A vertical slider carrying a probe fork is raised by a ball screw. This part joins the nut to the slider's lower end face. Take depth from the slider's seat on its guide blocks, positive toward the column behind. The screw's axis is at +2 mm. The nut's body is 28 mm in diameter and 40 mm long, and its 48 mm flange has four M5 holes on a 38 mm circle. The slider's end face runs from −16 to 0 mm and has M5 threads at −8 mm, 31 mm to each side. The column's wall is at +30 mm, and two rails in front of it leave 76 mm between them. At the bottom of the stroke the part lands on a 15 mm rubber buffer at +16 mm, 29 mm to one side. The fork weighs about 170 N, and the drive can push with 1,080 N. We make six a year.

Gravity can do part of the holding. The holder sits under the slider, and the nut goes in from below with its flange against the underside. The fork's weight then closes the nut's joint. It doesn't close the slider's, because the screw's axis is 2 mm behind the end face and the load levers the holder about the face's rear edge. The two screws there are 8 mm from that edge and hold 170 × 2 / 8 = 43 N between them, which is little. When the drive pulls down, the holder levers about the front edge, and they hold 1,080 × 18 / 8 = 2,430 N, or 1,215 N each. An M5 stainless screw is tightened to about 4,000 N, so the joint stays shut.

The block is 6061, milled to 74 × 42 × 41 mm. The width leaves 1 mm to each rail, and the depth, centred on the screw, leaves 7 mm to the column wall. That size also gives the buffer a flat landing beside the nut's flange; a smaller block would catch only part of it. The 28 mm bore is 1 mm longer than the nut's body and leaves 7 mm of metal front and back. A block 40 mm high would leave no gap between the nut's end and the slider, and a nut a tenth too long would keep the holder from seating. The extra millimetre brings the part onto its buffer 1 mm sooner, which is still 4 mm after the limit switch trips. The two M5 heads are sunk 11 mm into the underside. That leaves 30 mm under them, so 40 mm screws reach 10 mm into the slider. The nut's four threads are 12.5 mm deep.

CAD program (build123d, mm):

```python
"""Height nut holder."""

import math
from functools import cache
from build123d import *

PITCH = {3: 0.5, 4: 0.7, 5: 0.8, 6: 1, 8: 1.25, 10: 1.5, 12: 1, 13.16: 1.337, 16: 2}  # 12 is M12x1, 13.16 is G1/4
CLEARANCE = {3: 3.4, 4: 4.5, 5: 5.5, 6: 6.6, 8: 9, 10: 11}
COUNTERBORE = {3: 6, 4: 8, 5: 10, 6: 11, 8: 15}
LEAD_IN = 0.5
GUIDE_H = 30
HEIGHT_NUT = dict(body=28, length=40, flange=48, thick=10, pcd=38, screw=5, bore=16, flats=40)  # SFU1605
UPRIGHT_X = 130
UPRIGHT_WALL = 10
HEIGHT_SCREW_X = 92
FORK_BASE_T = 16
HEIGHT_HOLDER = (42, 74)
HEIGHT_HOLDER_SCREWS = 62
DOWN = (0, 0, -1)
BELOW = (Align.CENTER, Align.CENTER, Align.MAX)
SIDES = (-1, 1)
UPRIGHT_FLOOR = UPRIGHT_X - UPRIGHT_WALL


def ring(pcd, count, first=45):
    return [(pcd / 2 * math.cos(math.radians(first + 360 * k / count)), pcd / 2 * math.sin(math.radians(first + 360 * k / count))) for k in range(count)]


def facing(point, out, along=None):
    """A place at the point, with its z along out."""
    return Plane(point, x_dir=along, z_dir=out).location


def block(x, y, z, mode=Mode.ADD):
    """A box between pairs of coordinates; a single number is a width about zero."""
    spans = [sorted(v) if isinstance(v, tuple) else (-v / 2, v / 2) for v in (x, y, z)]
    with Locations(tuple(a for a, _ in spans)):
        Box(*(b - a for a, b in spans), align=Align.MIN, mode=mode)


def bore(points, out, d, depth, lead=0):
    """Holes into the face that looks along out."""
    with Locations(*(facing(p, out) for p in points)):
        Cylinder(d / 2, depth, align=BELOW, mode=Mode.SUBTRACT)
        if lead:
            Cone(d / 2, d / 2 + lead, lead, align=BELOW, mode=Mode.SUBTRACT)


def tapped(points, out, d, depth):
    """Blind threads, with the tap drill three pitches deeper."""
    bore(points, out, d, depth)
    bore(points, out, round(d - PITCH[d], 1), depth + 3 * PITCH[d])


def counterbored(points, out, d, thick, grip):
    """Holes for cap screws that leave grip under the head."""
    bore(points, out, CLEARANCE[d], thick)
    bore(points, out, COUNTERBORE[d], thick - grip)


def nut_seat(at, out, nut, thick):
    bore([at], out, nut["body"], thick, LEAD_IN)
    tapped([(facing(at, out) * Pos(x, y)).position for x, y in ring(nut["pcd"], 4)], out, nut["screw"], 2.5 * nut["screw"])


HEIGHT_NUT_U = HEIGHT_SCREW_X - UPRIGHT_FLOOR + GUIDE_H  # from the slider's seat


@cache
def make_height_nut_holder():
    (deep, w), t = HEIGHT_HOLDER, HEIGHT_NUT["length"] + 1  # keeps the nut's end off the slider
    with BuildPart() as p:
        block((HEIGHT_NUT_U - deep / 2, HEIGHT_NUT_U + deep / 2), w, (-t, 0))
        nut_seat((HEIGHT_NUT_U, 0, -t), DOWN, HEIGHT_NUT, t)
        counterbored([(-FORK_BASE_T / 2, s * HEIGHT_HOLDER_SCREWS / 2, -t) for s in SIDES], DOWN, 5, t, 30)
    return p.part


result = make_height_nut_holder()
```
